A spring pushes a ring piston along a steel tube, and something at the tube's end has to stop it while the unit is off the car. That's your part. It must go on by hand tool from the front, after the piston.

Measure from the tube's end face. The tube is 32 mm outside and 29.2 mm inside, tapering to 30.4 mm at the tip. Its groove has a 30.8 mm floor, 1 mm wide, and a front flank sloped at 30° from square that meets the outside 3.5 mm down. Behind the floor, a ramp at 15° to the tube's axis meets the outside 7.1 mm down. The piston has a 45° cone opening forward, 33 mm at its small end, which must come to rest 6.6 mm down. A collar with a 35 mm bore passes over your part in service. A shaft needs 28 mm clear through the middle.

The load is 120 N, for months in storage, then none in the car at -40 to 120 °C. Quantity: 100,000 a year.

The ring has to stretch over the tube and then hold 120 N, so it is moulded in PA6 with an inner bead. The bead's bore is 30.9 mm. It slips over the 30.4 mm tip and stretches about 3.5% to pass the full 32 mm. Its sloped flank matches the groove and also lets the ring strip off the mould's core.

The skirt ends in a 45° cone. The piston closes over it, so the load pushes the bead inward and the ring can't spread. The bead bears on 54 mm², which is 2.2 MPa.

An inner shoulder reaches over the tube's end with 0.3 mm to spare, so the bead can travel past the flank and snap in. The outside is 34.2 mm, to clear the 35 mm collar, and the 29.4 mm bore is wider than the tube's own.

The part in OpenSCAD (millimetres):

```openscad
/*
Stop ring. The piston's cone closes over its skirt, so that the load presses the bead into the groove.

z = 0 is 82 mm behind the tube's end face, and +Z points forward, off the tube.
*/

$fn = 96;

TUBE_R = 16;
TUBE_H = 82;
GROOVE_Z = 78.5;
GROOVE_FLOOR = 1;
GROOVE_DEPTH = 0.6;
CATCH_ANGLE = 30;
STOP_BORE_R = 14.7;
STOP_R = 17.1;
STOP_TOP = 85.5;
STOP_Z = 75.4;
STOP_CONE = 0.6;
OVERTRAVEL = 0.3;

// The corner at this radius on the flank where the stop ring bears in its groove.
function catch(r) = [r, GROOVE_Z + (r - TUBE_R) * tan(CATCH_ANGLE)];

// The arc of radius r that rounds corner p between its neighbours a and b.
function fillet(a, p, b, r, steps = 16) =
    let (
        u = (a - p) / norm(a - p),
        v = (b - p) / norm(b - p),
        half = acos(u * v) / 2,
        inward = (u + v) / norm(u + v),
        centre = p + inward * r / sin(half),
        middle = atan2(-inward[1], -inward[0]),
        turn = sign(cross(p - a, b - p))
    )
    [for (i = [0 : steps])
        let (angle = middle + turn * (90 - half) * (2 * i / steps - 1))
        centre + r * [cos(angle), sin(angle)]];

bore = TUBE_R + 0.05;
seat = TUBE_H + OVERTRAVEL;
bead = catch(bore - GROOVE_DEPTH)[0];
z = catch(bore - GROOVE_DEPTH)[1];

seat_inner = [STOP_BORE_R, seat];
top_inner = [STOP_BORE_R + 0.05, STOP_TOP];
top_outer = [STOP_R - 0.1, STOP_TOP];
skirt_outer = [STOP_R, STOP_Z + STOP_CONE];
seat_outer = [bore, seat];

module ring() {
    rotate_extrude()
        polygon(concat(
            [seat_inner],
            fillet(seat_inner, top_inner, top_outer, 0.6),
            fillet(top_inner, top_outer, skirt_outer, 0.4),
            [
                skirt_outer,
                [STOP_R - STOP_CONE, STOP_Z],
                [bore - 0.05, STOP_Z],
                [bead, z - GROOVE_FLOOR + OVERTRAVEL],
                [bead, z],
                catch(bore)
            ],
            // the inner corner between the seat and the bore
            fillet(catch(bore), seat_outer, seat_inner, 0.4)
        ));
}

ring();
```
